- Post that holds the roof plate of a quadcopter above its tail floor.
- Datum: top face of the floor plate, on the post's axis. The roof's underside is 33.3 mm above it.
- An M3 × 8 screw enters from each end, through the 2.3 mm floor and the 1.8 mm roof. Both plates have 3.2 mm holes.
- The plates' ears round the screws have a radius of 4 mm; the post should not stick out beyond them.
- Load: at most 26 N of compression, a quarter of the battery's push in a full-thrust climb.
- Used outdoors, often damp.
- 6,000 a year; the product is cheap.

Standoffs are normally bought, but 33.3 mm isn't a stock length, so this one is made. To keep it cheap, it starts as plain drawn 6061-T6 bar of 5.5 mm, whose outside needs no turning. The lathe cuts it to length, faces it, and drills and taps the ends.

The load hardly matters: 26 N on the 17 mm² ring round a thread is under 2 MPa. The thread sets the diameter, since 5.5 mm leaves 1.25 mm of wall round an M3 and stays inside the plates' 8 mm ears.

The screws reach in 5.7 mm from below and 6.2 mm from above. Threads 8 mm deep keep them from bottoming, and the core holes go to 10 mm to give the tap room. Both ends are alike, so the post fits either way up. Small 0.3 mm chamfers start the screws and break the rims.

The model, in FreeCAD:

```python
"""Tail standoff."""

import math
import FreeCAD as App
import Part
from FreeCAD import Vector

ARM_T = 6
FLOOR_T = 2.3
M3 = 3
M3_CORE = 2.5
POST_L = 25
TAIL_POST_L, TAIL_POST_D = POST_L + FLOOR_T + ARM_T, 5.5  # no stock length, so it is turned
POST_CHAMFER = 0.3
TAP_DEPTH, CORE_DEPTH, DRILL_POINT = 8, 10, 118
length = TAIL_POST_L

point = M3_CORE / 2 / math.tan(math.radians(DRILL_POINT / 2))
end_r = TAIL_POST_D / 2
half = [(0, CORE_DEPTH + point), (M3_CORE / 2, CORE_DEPTH), (M3_CORE / 2, TAP_DEPTH), (M3 / 2, TAP_DEPTH),
        (M3 / 2, POST_CHAMFER), (M3 / 2 + POST_CHAMFER, 0), (end_r - POST_CHAMFER, 0), (end_r, POST_CHAMFER)]
outline = half + [(r, length - z) for r, z in reversed(half)]
profile = Part.Face(Part.makePolygon([Vector(r, 0, z) for r, z in outline + outline[:1]]))
part = profile.revolve(Vector(0, 0, 0), Vector(0, 0, 1), 360)

result = part
Part.show(result)
```
